Needed: 18 a year of the middle rail for a small operator's platform that rides on a welding machine. It runs level between two upright round posts, 38 mm in diameter with axes 585 mm apart, and is welded to both, which closes its ends. It must stand a push of 500 N at mid-span from a knee or boot, indoors among weld spatter and grit.

A round tube is kind to knees and easy to weld to round posts. I use 30 × 2 mm in S235. Over the 547 mm between the posts, 500 N at mid-span gives 68 Nm; with a section modulus of 1,155 mm³ that is 59 MPa.

The tube is sawn to 555 mm, which stops each end 15 mm short of the post's axis. A 38 mm hole saw then copes the ends to the posts. The short cut leaves blunt ears in place of thin points that would burn away. At the tube's two flanks this opens a gap of about 3 mm, which the weld bridges.

Both ends are sealed by welding, so a 6 mm vent goes in the underside at mid-length, where dirt can't fall in.

The model, in FreeCAD:

```python
"""Knee rail."""

import FreeCAD as App
import Part
from FreeCAD import Vector

PLATFORM = 625
PLATFORM_TUBE = (40, 60, 3)
POST = (38, 3)
KNEE_RAIL = (30, 2)
POST_PITCH = PLATFORM - PLATFORM_TUBE[0]
KNEE_COPE = 15
VENT = 6
DOWN = Vector(0, 0, -1)


def rod(d, start, way, length):
    return Part.makeCylinder(d / 2, length, start, way)


def sawn_tube(section, length, vent):
    """A tube centred on x; vent is the x of a weld vent in its underside."""
    diameter, wall = section
    start = Vector(-length / 2, 0, 0)
    way = Vector(1, 0, 0)
    tube = rod(diameter, start, way, length).cut(rod(diameter - 2 * wall, start, way, length))
    return tube.cut(rod(VENT, Vector(vent, 0, 0), DOWN, diameter))


rail = sawn_tube(KNEE_RAIL, POST_PITCH - 2 * KNEE_COPE, vent=0)
post = rod(POST[0], Vector(POST_PITCH / 2, 0, -KNEE_RAIL[0]), Vector(0, 0, 1), 2 * KNEE_RAIL[0])
rail = rail.cut(post)
rail = rail.cut(post.mirror(Vector(0, 0, 0), Vector(1, 0, 0)))

result = rail
Part.show(result)
```
